The ring finger of a robot hand bends in this block, and the block itself turns sideways between two palm plates. Through it one motor spreads the fingers. Datum: the knuckle's centre; X along the finger, Y toward the palm, Z along the knuckle axis.

- Plates' inner faces at Y ±8; 2 mm pivot pins on the Y axis.
- The finger's two arms, 5 to 7 mm either side, radius 3.2, bend 78°.
- Knuckle bearing 5 × 1.5 at Z 7.5 to 9.
- Rope pulley against Z −7.2, with M1.6 screws at (−5.7, 4.7), (2, −6), (−2.5, −6); it brings 0.90 Nm.
- Toothed sector at Y −7.6 to −6.1: bore 3.5 on the pivot, 2 mm dowel 18 behind it, M1.6 screws 7.5 and 13.5 behind; 0.66 Nm.
- Links from Y 4.05 up, on 2.46 mm journals 22 and 30 behind the pivot; their pin heads lie at Y 2.45.
- A flat cable passes lengthwise.
- Five a year.

Every force here passes through small features, so the block is milled from 7075-T6.

The pulley's screws are not left to carry shear. Each stands in a 3.07 mm spigot, and the two that lie furthest apart, 13.2 mm, take the moment: 0.90 Nm / 13.2 mm = 68 N each. The sector is centred in the same way, on a 3.48 mm pilot round the pivot pin. Its dowel takes 0.66 Nm / 18 mm = 37 N, and the two screws only hold it down.

That dowel needs metal 18 mm behind the pivot, so a narrow pillar, 3.8 mm wide, runs back under the lever. The lever is 1.5 mm thick, which fits between the links and the pin heads with 0.05 mm on each side.

The room for the arms is 0.2 mm wider than they are at each side. Beside the pillar a window of 6.8 × 5.3 mm lets the cable through. The block is 15.6 mm high and so clears each plate by 0.2 mm.

The part in build123d (millimetres):

```python
"""Ring root."""

from collections import namedtuple
from math import acos, atan2, cos, degrees, dist, radians, sin, tan
from build123d import *

PIN, PIN_LENGTH, PIN_PRESS, PIN_RUN = 2, 4, 1.98, 2.03  # hardened, h6
Bearing = namedtuple("Bearing", "name bore outside width seat shoulder track")
PIVOT = Bearing("Pivot bearing", PIN, 5, 1.5, 4.99, 4.3, 3.3)  # 682, 50 N: spread pivots, thumb side of the knuckles
THREAD_PITCH = {1.6: 0.35, 2: 0.4, 3: 0.5}
GAP = 0.2  # between faces that pass each other
SIDE = 9
THUMB_PLATE_Z = (-SIDE, -7.2)
ROPE_PLATE_Z = (-9.6, THUMB_PLATE_Z[1])  # room for two levels of rope and a flange
SPIGOT_D = 3.07
SMALL_LEAD = 0.15
FORK_R = 3.2
ROOT_Y, ROOT_X_SPAN, BRIDGE_Y, ROOT_ROOM_X, ROOT_WINDOW_Z, ROOT_HOLE = 7.8, (-10, 3.7), -4.3, -3.8, -2, (-5.8, -1.5, 4)
ROOT_HOLE_END = 6.2  # the side hole runs right through into the flat cable's way
LEVER_Y, LEVER_R, LEVER_BASE, TONGUE_Y = (2.5, 4), 2.8, 6, 4.7
LEVERS = {"index": (22,), "middle": (), "ring": (22, 30), "little": (15,)}
PULLEY_SCREWS = [(-5.7, 4.7), (2, -6), (-2.5, -6)]
PULLEY_SPIGOT = 1
PULLEY_THREAD = 3.3
FIXED_SCREW_X = -6.5
LINK_EYE = 2.5
SECTOR_Y = (-7.6, -6.1)
SECTOR_SCREWS = (7.5, 13.5)
PILLAR_R = 1.9
SECTOR_PILOT = 3.48
SECTOR_DOWEL = 18
SECTOR_WAY = 3.4
PALM_Y = (8, 10)


def polar(r, angle, about=(0, 0)):
    return about[0] + r * cos(radians(angle)), about[1] + r * sin(radians(angle))


def outline(points):
    """A polygon; a third number rounds that corner."""
    corners = [Vector(p[0], p[1]) for p in points]
    runs = []
    for k, (corner, p) in enumerate(zip(corners, points)):
        a, b = (corners[k - 1] - corner).normalized(), (corners[(k + 1) % len(corners)] - corner).normalized()
        if len(p) > 2:
            half = acos(a.dot(b)) / 2
            runs.append((corner + a * (p[2] / tan(half)), corner + (a + b).normalized() * (p[2] / sin(half) - p[2]), corner + b * (p[2] / tan(half))))
        else:
            runs.append((corner,))
    return closed(runs)


def closed(runs):
    """The face inside points and three-point arcs, joined by straight lines."""
    edges = []
    for run, following in zip(runs, runs[1:] + runs[:1]):
        if len(run) == 3:
            edges.append(Edge.make_three_point_arc(*run))
        if (Vector(run[-1]) - Vector(following[0])).length > 1e-5:
            edges.append(Edge.make_line(run[-1], following[0]))
    face = Face(Wire(edges))
    return face if face.normal_at().Z > 0 else -face


def hull(*circles):
    """The band round circles (x, y, r), given anticlockwise."""
    def side(a, b):
        return degrees(atan2(b[1] - a[1], b[0] - a[0]) - acos((a[2] - b[2]) / dist(a[:2], b[:2])))

    runs = []
    for k, c in enumerate(circles):
        start = side(circles[k - 1], c)
        sweep = (side(c, circles[(k + 1) % len(circles)]) - start) % 360
        runs.append(tuple(polar(c[2], start + sweep * f, c) for f in ((0, 0.5, 1) if c[2] else (0,))))
    return closed(runs)


def rect(u0, u1, v0, v1, r=0):
    return outline([(u, v, r)[:3 if r else 2] for u, v in ((u0, v0), (u1, v0), (u1, v1), (u0, v1))])


WAYS = {"x": Vector(1, 0, 0), "y": Vector(0, 1, 0), "z": Vector(0, 0, 1)}


def spot(at, level, axis):
    return Vector({"x": (level, at[0], at[1]), "y": (at[0], level, at[1]), "z": (at[0], at[1], level)}[axis])


def pad(sketch, start, end, axis="z", mode=Mode.ADD):
    plane = {"x": Plane.YZ, "y": Plane.XZ, "z": Plane.XY}[axis]
    extrude(sketch.moved(Location(WAYS[axis] * start) * plane.location), amount=abs(end - start), dir=WAYS[axis] * (end - start), mode=mode)


def pocket(sketch, start, end, axis="z"):
    pad(sketch, start, end, axis, Mode.SUBTRACT)


def turned(profile, mouths=((0, 0, 0),), way=(0, 0, 1), mode=Mode.ADD):
    """Revolves (radius, depth) points about lines that run from the mouths along way."""
    shape = Solid.revolve(outline(profile).moved(Plane.XZ.location), 360, Axis.Z)
    add([shape.moved(Plane(mouth, z_dir=way).location) for mouth in mouths], mode=mode)


def hole(profile, places, mouth, floor, axis, mode=Mode.SUBTRACT):
    turned(profile, [spot(p, mouth, axis) for p in places], WAYS[axis] * (floor - mouth), mode)


def bore(places, d, mouth, floor, axis="z", lead=0):
    depth = abs(floor - mouth)
    entry = [(d / 2 + lead, 0), (d / 2, lead)] if lead else [(d / 2, 0)]
    hole([(0, 0), *entry, (d / 2, depth), (0, depth)], places, mouth, floor, axis)


def boss(places, d, foot, top, axis="z", lead=0):
    height = abs(top - foot)
    end = [(d / 2, height - lead), (d / 2 - lead, height)] if lead else [(d / 2, height)]
    hole([(0, 0), (d / 2, 0), *end, (0, height)], places, foot, top, axis, Mode.ADD)


def thread_profile(d, depth):
    """A blind thread, with its tap drill two pitches deeper."""
    core, drilled = (d - THREAD_PITCH[d]) / 2, depth + 2 * THREAD_PITCH[d]
    return [(0, 0), (d / 2, 0), (d / 2, depth), (core, depth), (core, drilled), (0, drilled + 0.6 * core)]


def tapped(places, d, mouth, floor, axis="z"):
    hole(thread_profile(d, abs(floor - mouth)), places, mouth, floor, axis)


def reamed(places, d, mouth, floor, axis="z"):
    """A blind dowel hole down to floor, with its drill deeper."""
    depth, core = abs(floor - mouth), round(d - 0.2, 1) / 2
    hole([(0, 0), (d / 2, 0), (d / 2, depth), (core, depth), (core, depth + 0.6), (0, depth + 0.6 + 0.6 * core)], places, mouth, floor, axis)


def bearing_seat(size, places, mouth, through, axis="z"):
    bore(places, size.seat, mouth, mouth + (size.width if through > mouth else -size.width), axis, SMALL_LEAD)
    bore(places, size.shoulder, mouth, through, axis)


ORIGIN = [(0, 0)]


def window_floor(finger):
    """The ring finger's cable passes beside the sector's pillar."""
    return PILLAR_R if finger == "ring" else ROOT_WINDOW_Z


finger = "ring"

(rear, front), arms, inner = ROOT_X_SPAN, LEVERS[finger], -ROPE_PLATE_Z[1]
reach, (x, y) = ROOT_Y if arms else PALM_Y[0], PULLEY_SCREWS[0]
with BuildPart() as part:
    pad(outline([(rear, -reach, 2), (front, -reach, 1), (front, 3.4, 3.4), (-3, 3.4), (-3.8, LEVER_Y[1]), (rear, LEVER_Y[1])]), -inner, SIDE)
    pad(hull((0, 0, FORK_R), (FIXED_SCREW_X, 0, FORK_R)), LEVER_Y[0], reach, "y")
    pad(hull((x, y, ROOT_ROOM_X - x), (x, LEVER_Y[0], ROOT_ROOM_X - x)), -inner, 0)
    pocket(rect(ROOT_ROOM_X, 12, BRIDGE_Y, TONGUE_Y, 2.6), -inner, inner)
    bearing_seat(PIVOT, ORIGIN, SIDE, inner)
    boss(PULLEY_SCREWS, SPIGOT_D, -inner, -inner - PULLEY_SPIGOT, lead=GAP)
    tapped(PULLEY_SCREWS, 1.6, -inner - PULLEY_SPIGOT, PULLEY_THREAD - inner - PULLEY_SPIGOT)
    if arms:
        pad(hull((-arms[-1], 0, LEVER_R), (rear, -LEVER_BASE, 0), (rear, LEVER_BASE, 0)), *LEVER_Y, "y")
        bore([(-arm, 0) for arm in arms], LINK_EYE, *LEVER_Y, "y")
    else:
        bore(ORIGIN, 2, -reach, 0, "y")  # M2: the middle finger doesn't spread
        tapped([(FIXED_SCREW_X, 0.5)], 2, reach, reach - 2.6, "y")
    if finger == "ring":
        pad(hull((-SECTOR_DOWEL, 0, PILLAR_R), (rear + PILLAR_R, 0, PILLAR_R)), LEVER_Y[0], SECTOR_Y[1], "y")
        pocket(rect(rear, front, -SECTOR_WAY, SECTOR_WAY), -reach, SECTOR_Y[1], "y")
        boss(ORIGIN, SECTOR_PILOT, SECTOR_Y[1], -reach, "y", GAP)
        tapped([(-r, 0) for r in SECTOR_SCREWS], 1.6, SECTOR_Y[1], SECTOR_Y[1] + 4.1, "y")
        reamed([(-SECTOR_DOWEL, 0)], PIN_RUN, SECTOR_Y[1], SECTOR_Y[0] + PIN_LENGTH + 0.3, "y")
    for side in (1, -1) if arms else ():
        bore(ORIGIN, PIN_PRESS, side * reach, 0, "y", SMALL_LEAD)
    pocket(rect(BRIDGE_Y, LEVER_Y[0], window_floor(finger), inner, 2.6), rear - 0.3, 0, "x")  # way for the flat cable
    bore([ROOT_HOLE], ROOT_HOLE[2], SIDE, ROOT_HOLE_END)

result = part.part
```
